Clamp a fixed wheel axle into its carrier from below, so that it neither turns nor tips. The datum is the axle's centre line at the middle of the carrier.

The axle is 15 mm across, with a flat 6 mm below its centre, 9 mm wide and 25.2 mm long. The carrier is an aluminium block, 25 mm wide along the axle, whose lower face lies 5.7 mm below the centre. It has four M6 threads, 15 deep: 13 mm apart along the axle and 30 mm across it. A brake, 71 mm across, is screwed flat against the carrier's outboard face and reaches down past the cap's place. From its back a cable sleeve comes within 23.5 mm of the centre line on one side, at the cap's height.

The motor's peak torque on the axle is 12 N m. The wheel pushes up with at most 470 N, 56 mm outboard. Water splashes from the floor. The yearly need is 600.

A plain flat block is enough, since the axle's flat does the keying. I mill it from 6061 flat bar and anodise it against splashes.

It is 25 mm wide, like the carrier, and 44 mm long, so its end stays 1.5 mm clear of the cable sleeve. Four 6.6 mm holes match the threads. They let the cap shift 0.3 mm along the axle, and a cap that stood proud would hold the brake off the carrier, so the brake's screws are tightened before the cap's. The flat lies 0.3 mm lower than the carrier's face, so the cap presses on the axle and not on the carrier.

The screws' pull sets the thickness. Tightened to 3 kN each, they hold the flat with 12 kN x 4.5 mm = 54 N m, well over the motor's 12. Each pair then bends the cap at the flat's edge with 6 kN x 10.5 mm = 63 N m. In a section of 25 x 12 mm that is 63,000/600 = 105 MPa. The corners have a 3 mm radius.

CAD program (OpenSCAD, mm):

```openscad
// Axle cap. x runs along the axle; z = 0 is the face that bears on its flat, 6 mm below the centre line, and z points down.

$fn = 96;

SIDES = [1, -1];  // right, left
CLEAR = 6.6;  // M6 clearance hole
CARRIER_W = 25;
CAP_L = 44;
CAP_T = 12;
CAP_R = 3;
CAP_BOLTS = [13, 30];
eps = 0.01;

module rounded_rectangle(size, r) {
    offset(r) square([size.x - 2 * r, size.y - 2 * r], center = true);
}

module grid(dx, dy) {
    for (i = SIDES, j = SIDES)
        translate([i * dx / 2, j * dy / 2]) children();
}

difference() {
    linear_extrude(CAP_T) rounded_rectangle([CARRIER_W, CAP_L], CAP_R);
    grid(CAP_BOLTS.x, CAP_BOLTS.y)
        translate([0, 0, -eps]) cylinder(d = CLEAR, h = CAP_T + 2 * eps);
}
```
